The rear of our vacuum unit is closed by a bin that slides out backward by hand and serves as storage. No leads run to it.

From the floor under the unit's centre, x ahead, z up: the body is 167 mm in radius, its rim at z 82, and the bin fills it between bearings 137° and 223°. Rails carry the bin at z 24, between guides 201 mm apart, and stops at x −61.7 end its way in. The bay ahead of them is empty and open below. The chassis's underside is at z 58, back to x −95. Behind that, the cover's underside is at z 77, and the cover ends at a radius of 145.6 mm, where the bin's rim takes over. The cover has a catch slot, x −122.5 to −117.5 and 22 mm wide, and a round clearance of 41 mm at x −146, open upward, for the release. A separate floor plate, z 24 to 25.5, has 3.2 mm holes at (−70, ±93) and (−156, ±40).

Eight a year.

A latch, a curved skin and a stepped box in one piece point to sintered PA12, which also bends well enough for the latch. The walls are 1.6 mm, and the curved rear, where the outer skin overlaps the wall, is 2.6 mm. The box is 200 mm wide, so it has 0.5 mm on each side.

The top lies 0.3 mm under the cover. Ahead of x −97 it steps down to z 57.5, to pass under the chassis.

With an open front the bin would fail as storage: what it holds could slide out through 197 by 30 mm and drop through the bay to the floor. So a 1.6 mm wall closes the front, up to z 57.5, and the bin is loaded through a hatch in the low top, x −94 to −66 and 180 mm wide. When the bin is in, the chassis covers the hatch, with a gap of 0.5 mm.

The latch is a tongue cut free in the top, 18 mm wide and rooted at x −101, with a 28 mm button at its end. Its barb stands 1 mm into the cover's slot, with a steep face to the rear and a ramp to the front, so the bin snaps in when pushed. At 21.5 mm from the root, 1 mm of bend strains the 1.6 mm tongue by 0.5 %.

Four bosses with 2.4 mm pilot holes take the floor's screws, and each has a rib 5 mm wide to the wall. Without ribs, the rear two would be too weakly held: they overlap the wall by only 0.15 mm, on a strip 2 mm wide and 10 mm high, which a driving torque of 0.3 N m bends at 45 MPa, close to the 48 MPa at which sintered PA12 breaks. The same torque bends a rib, 5 mm wide and as high, at 7 MPa. The rear has nine grille slots.

The model, in CadQuery:

```python
"""Bin."""

import math
import cadquery as cq

PILOT = {2: 1.6, 2.2: 1.9, 2.9: 2.4}  # for thread-forming screws
PLAY = 0.3
BODY_R = 167
SHOULDER_R = 10
WALL = 2
RIM_TOP = 82
RIM_R = 146
COVER_TOP = 79
COVER_UNDER = COVER_TOP - WALL
BIN_SEAM, BIN_LOW, BIN_W, BIN_MOUTH, BIN_STEP = 137, 24, 100, -62, -97
BUTTON_X, BUTTON_D, LATCH_X, LATCH_SLOT = -146, 28, -120, 5
GRILLE_HALF, GRILLE_Z, GRILLE_PITCH, GRILLE_SLOTS = 16, 38, 3.3, 9
BIN_SCREWS = [(-70, 93), (-156, 40)]
CHASSIS_UNDER = 58


def polar(r, degrees):
    return r * math.cos(math.radians(degrees)), r * math.sin(math.radians(degrees))


def both(points):
    """The points and their twins across y = 0."""
    return [(x, side * y) for x, y in points for side in (1, -1)]


def about(middle, size):
    return middle - size / 2, middle + size / 2


def block(x, y, z):
    """A box between the spans x, y and z."""
    middle = (sum(x) / 2, sum(y) / 2, sum(z) / 2)
    return cq.Workplane("XY", origin=middle).box(abs(x[1] - x[0]), abs(y[1] - y[0]), abs(z[1] - z[0]))


def blocks(x, y, z):
    """A box and its twin across y = 0."""
    return block(x, y, z).union(block(x, (-y[0], -y[1]), z))


def posts(points, d, z):
    """Upright bosses, or holes, over the span z."""
    return cq.Workplane("XY", origin=(0, 0, z[0])).pushPoints(points).circle(d / 2).extrude(z[1] - z[0])


def turned(profile):
    """A body of revolution about z from (radius, z) corners."""
    return cq.Workplane("XZ").polyline(profile).close().revolve(360, (0, 0, 0), (0, 1, 0))


def sector(start, end, z=(0, 100), reach=400):
    """A wedge about z between two bearings."""
    corners = [(0, 0)] + [polar(reach, start + (end - start) * k / 4) for k in range(5)]
    return cq.Workplane("XY", origin=(0, 0, z[0])).polyline(corners).close().extrude(z[1] - z[0])


def radial(bearing, r, z):
    """A plane whose normal points outward at that bearing, with x along the wall."""
    return cq.Plane(
        origin=(*polar(r, bearing), z),
        xDir=(*polar(1, bearing + 90), 0),
        normal=(*polar(1, bearing), 0),
    )


def skirt(outer, inner, low, wall, under):
    """The round wall of a vacuum with its shoulder and the rim that turns inward."""
    inside_r = SHOULDER_R - wall
    return (
        cq.Workplane("XZ")
        .moveTo(outer, low)
        .lineTo(outer, RIM_TOP - SHOULDER_R)
        .tangentArcPoint((outer - SHOULDER_R, RIM_TOP), relative=False)
        .lineTo(inner + 1, RIM_TOP)
        .tangentArcPoint((inner, RIM_TOP - 1), relative=False)
        .lineTo(inner, under)
        .lineTo(outer - wall - inside_r, under)
        .tangentArcPoint((outer - wall, under - inside_r), relative=False)
        .lineTo(outer - wall, low)
        .close()
        .revolve(360, (0, 0, 0), (0, 1, 0))
    )


def bin_plan(inset, z):
    """The outline of the bin, drawn in by the inset, over the span z."""
    mouth, half = BIN_MOUTH - inset, BIN_W - inset
    return posts([(0, 0)], 2 * (BODY_R - 1 - inset), z).intersect(block((mouth - 200, mouth), (-half, half), z))


def tongue(grow, z):
    """The latch's tongue and its button over the span z."""
    return posts([(BUTTON_X, 0)], BUTTON_D + 2 * grow, z).union(
        block((BUTTON_X, BIN_STEP - 4), about(0, 18 + 2 * grow), z)
    )


BIN_FLOOR_T, BIN_WALL = 1.5, 1.6
BIN_FLOOR = BIN_LOW + BIN_FLOOR_T

top, low_top = COVER_UNDER - PLAY, CHASSIS_UNDER - 0.5

dust_bin = (
    bin_plan(0, (BIN_FLOOR, top))
    .intersect(turned([(0, 0), (BODY_R - 1, 0), (BODY_R - 1, 72), (BODY_R - 3, top), (0, top)]))
    .cut(block((BIN_STEP, 0), (-BIN_W, BIN_W), (low_top, top)))  # goes under the chassis
)
cavity = bin_plan(BIN_WALL, (BIN_FLOOR, top - BIN_WALL)).cut(
    block((BIN_STEP - BIN_WALL, 0), (-BIN_W, BIN_W), (low_top - BIN_WALL, top))
)
dust_bin = dust_bin.cut(cavity)
# hatch for loading, which the chassis covers
dust_bin = dust_bin.cut(block((BIN_STEP + 3, BIN_MOUTH - 4), (-90, 90), (low_top - 2 * BIN_WALL, top)))

outer_wall = skirt(BODY_R, RIM_R, BIN_LOW, WALL, top).intersect(sector(BIN_SEAM + 0.2, 360 - BIN_SEAM - 0.2))
boss_z = (BIN_FLOOR, BIN_FLOOR + 10)
dust_bin = (
    dust_bin.union(outer_wall)
    .union(posts([(BUTTON_X, 0)], BUTTON_D + 12, (top, RIM_TOP - 0.4)))
    .union(posts(both(BIN_SCREWS), 7, boss_z))
    .union(blocks(about(BIN_SCREWS[0][0], 5), (BIN_SCREWS[0][1], BIN_W), boss_z))
    # ends within the curved wall
    .union(blocks((BIN_SCREWS[1][0] - 5, BIN_SCREWS[1][0]), about(BIN_SCREWS[1][1], 5), boss_z))
    .cut(posts(both(BIN_SCREWS), PILOT[2.9], boss_z))
)

# slit round the latch's tongue and its button
slit_z = (top - BIN_WALL, top - BIN_WALL + 10)
dust_bin = dust_bin.cut(tongue(1, slit_z).cut(tongue(0, slit_z)))
dust_bin = dust_bin.cut(block((BUTTON_X + BUTTON_D / 2, BUTTON_X + 22), about(0, 18), (top, RIM_TOP)))

# barb, with its ramp toward the front
barb = (
    cq.Workplane("XZ")
    .polyline([
        (LATCH_X - LATCH_SLOT / 2, top),
        (LATCH_X + 1.1, top),
        (LATCH_X - 1.7, top + 1.3),
        (LATCH_X - LATCH_SLOT / 2, top + 1.3),
    ])
    .close()
    .extrude(8, both=True)
)
dust_bin = dust_bin.union(barb)

# exhaust grille
grille_keep = block((-BODY_R + 10, 0), (-100, 100), (0, 100))
for y in (-16, 16):
    grille_keep = grille_keep.union(block((-200, 0), about(y, 2), (0, 100)))
for k in range(GRILLE_SLOTS):
    slot = sector(180 - GRILLE_HALF, 180 + GRILLE_HALF, about(GRILLE_Z + k * GRILLE_PITCH, 1.6))
    dust_bin = dust_bin.cut(slot.cut(grille_keep))

# ribs behind the grille
for bearing in (169, 180, 191):
    plane = radial(bearing, BODY_R - 3.6, GRILLE_Z + GRILLE_PITCH * (GRILLE_SLOTS - 1) / 2)
    dust_bin = dust_bin.union(cq.Workplane(plane).box(1.6, 36, 3))

result = dust_bin
```
